Each arm of our toy astronaut ends in a black, open gripper without moving parts. A child may hang a light accessory in it, up to 10 g.

Take the elbow axis as datum, x along the forearm. The forearm is two halves that close on the gripper's stem, and it ends at x 27.3. Its recess is 4.76 mm thick: 7.4 mm wide from x 22.7 to 24.9, then 5.4 mm wide to the end. The gripper must not turn or come out. Its centre should lie at x 38. When the arm is lowered, the toy's legs rise to 15 mm below the forearm's axis, and the gripper must pass over them.

Children will pull on it with 70 N, in any direction. It must have no sharp edges or thin points. 200,000 a year.

A fixed gripper in one colour is a single moulding, of black nylon with 50% glass (PA6-GF50), parted at mid-thickness so that both faces draw freely. The glass wears a mould, so the cavities are of hardened steel.

The stem fills the forearm's recess, 4.6 mm thick, with a head 7.2 mm wide behind a 5.2 mm neck. The head holds it in and the flat section keeps it from turning, so no screw is needed. A straight 70 N pull puts only 70 / 24 = 3 MPa on the neck.

Sideways is harder: 70 N at the ring's centre acts 10.7 mm from the forearm's end and gives 70 × 10.7 / 18.3 = 41 MPa. That is about the yield of ABS, which would leave no reserve, and a sideways pull at the tips would bend an ABS stem: they lie 20.3 mm from the forearm's end, which gives 70 × 20.3 / 18.3 = 78 MPa, nearly twice the yield. A pull there at 45° to the faces is worst, as it bends the neck both ways at once: 49.5 × 20.3 × (1 / 18.3 + 1 / 20.7) = 103 MPa at its corners. The recess leaves no room for a thicker stem, so the material has to bear it: PA6-GF50 holds about 150 MPa even when moist, nearly half as much again.

The ring is 21 mm outside, 13 mm inside and 10.4 mm wide, which leaves 4.5 mm above the legs. Its mouth opens about 7 mm. Grooves 2.8 mm deep in both faces thin the heavy ring, and they stop short of the mouth, so the tips stay solid and blunt. Left plain, the mouth's outer corners would come to 75°, too sharp for a child's toy, so they and the edges of the ring's faces, outside, in the bore and along the mouth, are rounded by 0.5 mm. Only the grooves' rims stay square: they are 1.2 mm apart, and no fingertip gets in.

CAD program (FreeCAD, mm):

```python
"""Claw."""

import math
import FreeCAD as App
import Part
from FreeCAD import Vector

DRAFT = 1.0
CLAW_AT, CLAW_D, CLAW_BORE, CLAW_W, CLAW_GAP, CLAW_ROUND = 38, 21, 13, 10.4, 7, 0.5
CLAW_STEM_T, CLAW_STEM = 4.6, [(22.8, -3.6), (24.8, -3.6), (24.8, -2.6), (28.6, -2.6), (28.6, 2.6), (24.8, 2.6), (24.8, 3.6), (22.8, 3.6)]


def tan(degrees):
    return math.tan(math.radians(degrees))


def polar(r, degrees, about=(0, 0)):
    return about[0] + r * math.cos(math.radians(degrees)), about[1] + r * math.sin(math.radians(degrees))


def sector(r, start, end, about=(0, 0)):
    """A wedge that covers the circle of radius r between two angles."""
    return [about, *(polar(r * 1.2, start + (end - start) * k / 3, about) for k in range(4))]


def outline(points, z):
    """The closed wire through points (u, v) at height z."""
    return Part.makePolygon([Vector(x, y, z) for x, y in points + points[:1]])


def prism(points, w0, w1):
    """An outline drawn from w0 to w1."""
    return Part.Face(outline(points, w0)).extrude(Vector(0, 0, w1 - w0))


def cone(d, w0, w1, at=(0, 0), draft=DRAFT):
    """A round feature, d across at w0, drawn to w1 and narrowing by draft (widening if negative)."""
    h = abs(w1 - w0)
    r0, r1 = d / 2, d / 2 - h * tan(draft)
    if w1 < w0:
        r0, r1 = r1, r0
    return Part.makeCone(r0, r1, h, Vector(at[0], at[1], min(w0, w1)))


def make_claw():
    centre = (CLAW_AT, 0)
    claw = cone(CLAW_D, 0, CLAW_W / 2, centre)
    claw = claw.cut(cone(CLAW_BORE, 0, CLAW_W / 2, centre, draft=-DRAFT))

    # the mouth, its side walls widening by the draft
    near, far = 2.8, CLAW_GAP / 2 + 0.3
    widening = CLAW_W / 2 * tan(DRAFT) * math.hypot(12, far - near) / 12
    sections = []
    for z, w in ((0, 0), (CLAW_W / 2, widening)):
        sections.append(outline([(CLAW_AT, -near - w), (CLAW_AT + 12, -far - w), (CLAW_AT + 12, far + w), (CLAW_AT, near + w)], z))
    claw = claw.cut(Part.makeLoft(sections, True, True))

    claw = claw.makeFillet(CLAW_ROUND, [e for e in claw.Edges if e.CenterOfMass.z > 1])  # all edges but those in the parting plane

    groove = cone(CLAW_D - 3, CLAW_W / 2, 2.4, centre).cut(cone(CLAW_BORE + 2.6, CLAW_W / 2, 2.4, centre, draft=-DRAFT))
    claw = claw.cut(groove.cut(prism(sector(12, -42, 42, centre), -6, 6)))

    claw = claw.fuse(claw.mirror(Vector(0, 0, 0), Vector(0, 0, 1))).removeSplitter()  # the ring's other half
    stem = prism(CLAW_STEM, -CLAW_STEM_T / 2, CLAW_STEM_T / 2)  # its neck needs PA6-GF50: a child's pull would bend ABS
    return claw.fuse(stem).removeSplitter()


result = make_claw()
Part.show(result)
```
